Three leads enter a vehicle radio through one hole in its cast rear wall, in a rubber seal with a sleeve for each. We need the piece that presses this seal to the wall and takes the pull when somebody lifts the radio by a lead: 50 N on any one. From the hole's centre, four M3 pads, 6 mm across, stand 1.6 mm off the wall at ±15.5 mm across and ±15 mm up. The seal between them is 28 x 32 mm. The leads are at 0/8, 6/-8 and -6/-8. Outside, each sleeve has a 6.8 mm neck with a 9 mm collar that snaps through your part; the necks are moulded to your thickness. Inside, a tie 9.5 mm across grips each sleeve and must not pull through. A side wall stands 22 mm from the centre. Spray reaches it. Build rate: 10,000 a year.

A flat steel plate spans the pads and presses the whole seal. At 41 x 40 it runs 5 past the screw centres, so it covers the pads and stays inside the side wall.

The three lead holes are 7 across: 0.2 over the necks, small enough for the collars to snap behind, and 2.5 less than the ties, which the plate therefore stops all round, through the rubber.

Thickness follows from the pull. At worst, 50 N in mid-span between the upper and lower screws gives 50 x 30 / 4 = 375 N·mm. Across the two lower holes 27 of width remains, and at 2 thick that has a section modulus of 18 mm³, so the stress is 21 MPa. Mild steel DC01 bears several times that, and the plate stays flat on the seal.

One compound die blanks and pierces it. Tumbling takes off the burrs that would cut the rubber, and zinc plating guards against spray.

CAD program (CadQuery, mm):

```python
"""Inlet flange."""

import cadquery as cq

SCREW_HOLE = 3.2
INLET_PLATE = (41, 40, 2)
INLET_SCREW = (31, 30)
INLET_CABLES = [(0, 8), (6, -8), (-6, -8)]  # accessory, minus, plus
NECK = 7

result = (
    cq.Workplane("XY")
    .box(*INLET_PLATE, centered=(True, True, False))
    .edges("|Z")
    .fillet(3)
    .faces(">Z")
    .workplane(origin=(0, 0, 0))
    .rarray(*INLET_SCREW, 2, 2)
    .hole(SCREW_HOLE)
    .faces(">Z")
    .workplane(origin=(0, 0, 0))
    .pushPoints(INLET_CABLES)
    .hole(NECK)
)
```
